A lid is wanted for the upright tubes that hold stacks of paper cups in a drinks kiosk. It keeps dust off the cups below.

The tube is clear plastic, 100 mm outside and 94 mm inside, cut square at the top. A ceiling is 54 mm above the tube's end. Staff lift the lid off with one finger to wipe the tube, and put it back without tools. The kiosk stands still, so the lid carries only its own weight. The cups should stay in view from above and the side. We use 240 a year.

Since nothing pushes on it, the lid can simply lie on the tube's end. I make it a flat disc of clear acrylic, laser-cut from 5 mm sheet, with no spigot to machine.

At 104 mm it overhangs the tube by 2 mm all round, and it can slip 5 mm sideways before the bore begins to show. Its own weight, about 50 g, keeps it there. The price of leaving out a spigot is that a knock can shift it.

A 20 mm hole in the middle takes a fingertip for lifting. It does leave a small way in for dust, which I accept for a lid that comes off with one finger.

The model, in CadQuery:

```python
"""Tube cap."""

import cadquery as cq

CUP_TUBE_D = 100

t = 5

result = (
    cq.Workplane("XY")
    .circle((CUP_TUBE_D + 4) / 2)
    .circle(20 / 2)
    .extrude(t)
)
```
